Soft baskets on an endless chain catch grapes under the vine. Your part backs the chain's guide bar round the lower, U-shaped half of the loop.

Datum: x from the front axle, y from the row's middle, z from the ground. The chain's centre line runs upright at x 1,060 and 3,470, in the plane y 492. Below z 1,000 that plane leans 18 deg toward the row, and the lower run lies 735 mm down it. The line's radii are 2,400 mm at the two knees and 250 mm at the two lower corners. The guide bar's back lies 19.3 mm inside the line. A flat side sheet stands 24 mm outboard of the chain's plane, to fix to. Guide both uprights to at least z 1,950.

A jammed chain pulls with 3.9 kN. Juice and daily hosing. 600 a year, for left and right.

The shape is one long U with a knee in each leg, so a bent tube follows it without joints. Stainless 304 stands the juice.

A 48 mm tube has a radius of 24 mm. With its axis in the chain's plane it touches the side sheet along its straights and can be welded there. Its axis then runs 19.3 + 24 = 43.3 mm inside the chain line. That turns the 250 mm corners into 206.7 mm, over four diameters, which a 2.5 mm wall bends without trouble. The knees keep their 2,400 mm.

At a lower corner the chain presses with 3.9 x 1.41 = 5.5 kN. Even over 300 mm between welds that gives only 5,500 x 300 / 8 / 3,865 = 53 MPa.

The legs reach z 2,000. The developed length is 5.5 m, so one 6 m tube makes one rail. Front and rear are alike, so the same piece turned end for end serves the other side.

If the tube is left open at its upper ends, juice and hosing water run in and cannot drain from the U, which holds 8 litres; they go foul there, and frost can split the tube. So each end has a disc of stainless 304, 45 mm across and 3 mm thick, welded tight all round after bending. It covers the 43 mm bore, leaves 1.5 mm of the tube's rim for the weld, and brings the top to z 2,003.

The model, in OpenSCAD:

```openscad
// Guide rail.

$fn = 96;

HEAD_Y = 520;
HEAD_SHEET = 4;
HEAD_IN = HEAD_Y - HEAD_SHEET;
KNEE_Z = 1000;
SLANT = 18;
DOWN_SLANT = [0, -sin(SLANT), -cos(SLANT)];
ROLLER = 22;
GUIDE_TUBE = 48;
GUIDE_WALL = 2.5;
TONGUE = [14, 8];
CHAIN_PLAY = 0.3;
TONGUE_INSET = (ROLLER + TONGUE[1]) / 2 + CHAIN_PLAY;
GUIDE_INSET = TONGUE_INSET + (TONGUE[1] + GUIDE_TUBE) / 2;
CHAIN_Y = HEAD_IN - GUIDE_TUBE / 2;
LOOP_FRONT = 1060;
LOOP_BACK = 3470;
LOOP_SLANT = 735;
LOOP_CORNER = 250;
LOOP_SWERVE = 2400;
END_DISC = 45;
END_THICK = 3;
END_MELT = 0.1;  // the weld melts each disc a little into the tube's end
ARC_STEPS = 32;  // segments along each bend

function unit(v) = v / norm(v);

// The stations [point, direction] along one bend of radius r at a corner.
function bend(before, at, after, r) =
    let (
        back = unit(before - at),
        on = unit(after - at),
        half = acos(back * on) / 2,
        centre = at + unit(back + on) * r / sin(half),
        inward = unit(on - back * (on * back))
    )
    [for (i = [0 : ARC_STEPS])
        let (q = (180 - 2 * half) * i / ARC_STEPS)
        [centre - r * (inward * cos(q) + back * sin(q)), inward * sin(q) - back * cos(q)]];

// The centre line of bent stock: straights between the corners, joined by arcs of one radius each.
function bent_line(corners, radii) =
    let (last = len(corners) - 1)
    [
        [corners[0], unit(corners[1] - corners[0])],
        for (i = [1 : last - 1])
            each bend(corners[i - 1], corners[i], corners[i + 1], radii[i - 1]),
        [corners[last], unit(corners[last] - corners[last - 1])]
    ];

// Turns the side vector u along with the line's direction, from t1 to t2, without twist.
function carry(u, t1, t2) = u - (t1 + t2) * (u * t2) / (1 + t1 * t2);

function ring(station, u, r) =
    let (w = cross(station[1], u))
    [for (j = [0 : $fn - 1]) station[0] + r * (u * cos(360 * j / $fn) + w * sin(360 * j / $fn))];

// Sweeps a round tube along its bent centre line, which starts upright.
module bent(corners, radii, diameter, wall) {
    line = bent_line(corners, radii);
    n = len(line);
    sides = [for (i = 0, u = [1, 0, 0]; i < n;
                  i = i + 1, u = i < n ? carry(u, line[i - 1][1], line[i][1]) : u) u];

    // Out along the outer skin, back along the bore
    points = [
        for (i = [0 : n - 1]) each ring(line[i], sides[i], diameter / 2),
        for (i = [n - 1 : -1 : 0]) each ring(line[i], sides[i], diameter / 2 - wall)
    ];
    faces = [
        for (k = [0 : 2 * n - 1], j = [0 : $fn - 1])
            let (next = (k + 1) % (2 * n), j2 = (j + 1) % $fn)
            [k * $fn + j, next * $fn + j, next * $fn + j2, k * $fn + j2]
    ];
    polyhedron(points, faces, convexity = 6);
}

// A point of the head's slanted lower part, on the plane that meets the upright plane CHAIN_Y.
function on_slant(x, down) = [x, CHAIN_Y, KNEE_Z] + DOWN_SLANT * down;

function guide_rail_line(inset = GUIDE_INSET) =
    let (front = LOOP_FRONT + inset, back = LOOP_BACK - inset)
    [
        on_slant(front, 0) + [0, 0, 1000],
        on_slant(front, 0),
        on_slant(front, LOOP_SLANT - inset),
        on_slant(back, LOOP_SLANT - inset),
        on_slant(back, 0),
        on_slant(back, 0) + [0, 0, 1000]
    ];

module guide_rail() {
    line = guide_rail_line();
    corner = LOOP_CORNER - GUIDE_INSET;

    bent(line, [LOOP_SWERVE, corner, corner, LOOP_SWERVE], GUIDE_TUBE, GUIDE_WALL);

    // A disc welded tight on each upper end keeps juice and water out of the U
    for (end = [line[0], line[len(line) - 1]])
        translate(end - [0, 0, END_MELT])
            cylinder(d = END_DISC, h = END_THICK + END_MELT);
}

guide_rail();
```
